This part roots one arm of a six-rotor drone in its hub. Distances run outward from the hub's centre, along the arm's axis. The arm is a drawn tube, 40 mm across and up to 0.15 over, that starts at 145 mm. Two hub plates lie above and below, with their inner faces 50 mm apart and centred on the axis; the lower one reaches 212 mm out, the upper one 200 mm. Vertical M6 bolts pass through plates and tube at 156 and 188 mm. The lower plate also offers a 4 mm pin hole at 172 mm, a radial slot for a second pin at 206 mm, and M4 clearance holes at 204 mm, 16 mm to each side. A close-tolerance M5 bolt at 225 mm also holds a post on top of some arms, which a 4 mm pin at 232 mm keeps from turning. A clamp occupies the tube from 341 mm on. The rotor pushes up with 220 N at 975 mm, outdoors and in spray. We need 720 a year.

The thrust bends the arm by 220 N × 0.653 m, about 144 N m, where the tube leaves the socket, so I want a long grip and a soft exit. The socket runs from 145 to 322 mm. It is turned from thick 6061-T6 tube, then milled to 56 mm wide and 50 mm high, which gives the plates flat seats. Beyond 238 mm it tapers to a 43 mm nose, so its stiffness fades towards the bare tube.

The bore is 40.2 mm, to take tube at its upper limit. A 46 mm relief between 237 and 295 mm leaves two bonding lands, 92 and 27 mm long, and still 2 mm of wall above and below. The M5 hole is reamed to 5.03 mm, because that bolt sets the tube's angle. The pin holes are reamed for a press fit. The two M4 threads are 7 mm deep and stop short of the bore.

CAD program (build123d, mm):

```python
"""Arm socket."""

from functools import cache
from build123d import *

CLEAR = {3: 3.4, 4: 4.5, 5: 5.5, 6: 6.6}  # clearance holes, ISO 273 medium
PITCH = {3: 0.5, 4: 0.7, 5: 0.8, 6: 1}
LEAD_IN = 0.5
TIGHT, SNUG = 0.02, 0.03  # a reamed hole under a pin that is pressed in, and over one that slips in
FITTED = 5 + SNUG  # reamed for the close-tolerance M5 bolts that set each motor upright to 0.35 degrees
TUBE_PLAY = 0.2  # seats take drawn tube at its upper limit, +0.15 in EN 754-7
SOCKET_W, SOCKET_H, SOCKET_D, SOCKET_HIDDEN_D, SOCKET_NOSE_D = 56, 50, 66, 54, 43
SOCKET_FROM, SOCKET_STEP, SOCKET_TAPER, SOCKET_TO = 145, 198, 238, 322
SOCKET_BOLTS, POST_R = (156, 188), 225
SOCKET_RELIEF = (46, 237, 295)
SOCKET_SCREW = (204, 16)
SOCKET_PINS = (172, 206)
POST_PIN = 7
PIN_D = 4
TUBE_D = 40
TUBE_SEAT = TUBE_D + TUBE_PLAY
Y = Vector(0, 1, 0)
Z = Vector(0, 0, 1)
UP = (Align.CENTER, Align.CENTER, Align.MIN)


def at(point, way=Z):
    """The place whose z points along way."""
    return Plane(point, z_dir=way).location


def rod(point, way, d, length, mode=Mode.ADD):
    with Locations(at(point, way)):
        Cylinder(d / 2, length, align=UP, mode=mode)


def hole(point, way, d, depth):
    rod(point, way, d, depth, Mode.SUBTRACT)


def cross_hole(point, way, d, length=80):
    hole(Vector(point) - way * (length / 2), way, d, length)


def tapped(point, way, m, depth):
    """A blind thread, and its core hole three pitches deeper."""
    hole(point, way, m, depth)
    hole(point, way, m - PITCH[m], depth + 3 * PITCH[m])


def block(xs, ys, zs, mode=Mode.ADD):
    with Locations([(sum(xs) / 2, sum(ys) / 2, sum(zs) / 2)]):
        Box(*(abs(b - a) for a, b in (xs, ys, zs)), mode=mode)


def outline(corners):
    """A face through corners (u, v), or (u, v, radius) where they are rounded."""
    face = Face(Wire.make_polygon([c[:2] for c in corners]))
    for c in corners:
        if len(c) > 2:
            face = face.fillet_2d(c[2], [face.vertices().sort_by_distance((*c[:2], 0))[0]])
    return face if face.normal_at().Z > 0 else -face


def turned(profile, mode=Mode.ADD):
    """Revolves a profile of (radius, z) about z."""
    revolve(Plane.XZ * outline(profile), Axis.Z, mode=mode)


SOCKET_PROFILE = [(TUBE_SEAT / 2 + LEAD_IN, SOCKET_FROM), (SOCKET_HIDDEN_D / 2, SOCKET_FROM), (SOCKET_HIDDEN_D / 2, SOCKET_STEP - 12), (SOCKET_D / 2, SOCKET_STEP),
                  (SOCKET_D / 2, SOCKET_TAPER), (SOCKET_NOSE_D / 2, SOCKET_TO), (TUBE_SEAT / 2 + LEAD_IN, SOCKET_TO), (TUBE_SEAT / 2, SOCKET_TO - LEAD_IN), (TUBE_SEAT / 2, SOCKET_FROM + LEAD_IN)]
SOCKET_HOLES = [*((r, Y, CLEAR[6]) for r in SOCKET_BOLTS), (POST_R, Y, FITTED)]
SOCKET_THREAD = 7


@cache
def make_arm_socket():
    """Flat above and below at the hub, round at its nose. It lies along z, which counts from the hub's centre, with y up."""
    with BuildPart() as p:
        turned(SOCKET_PROFILE)
        block((-SOCKET_W / 2, SOCKET_W / 2), (-SOCKET_H / 2, SOCKET_H / 2), (0, SOCKET_TO), Mode.INTERSECT)
        for r, way, d in SOCKET_HOLES:
            cross_hole((0, 0, r), way, d)
        d, start, end = SOCKET_RELIEF
        hole((0, 0, start), Z, d, end - start)  # the tube is bonded on two lands
        for r, way in (*((r, -Y) for r in SOCKET_PINS), (POST_R + POST_PIN, Y)):
            hole((0, 0, r), way, PIN_D - TIGHT, SOCKET_H)
        for s in (1, -1):
            tapped((s * SOCKET_SCREW[1], -SOCKET_H / 2, SOCKET_SCREW[0]), Y, 4, SOCKET_THREAD)
    return p.part


result = make_arm_socket()
```
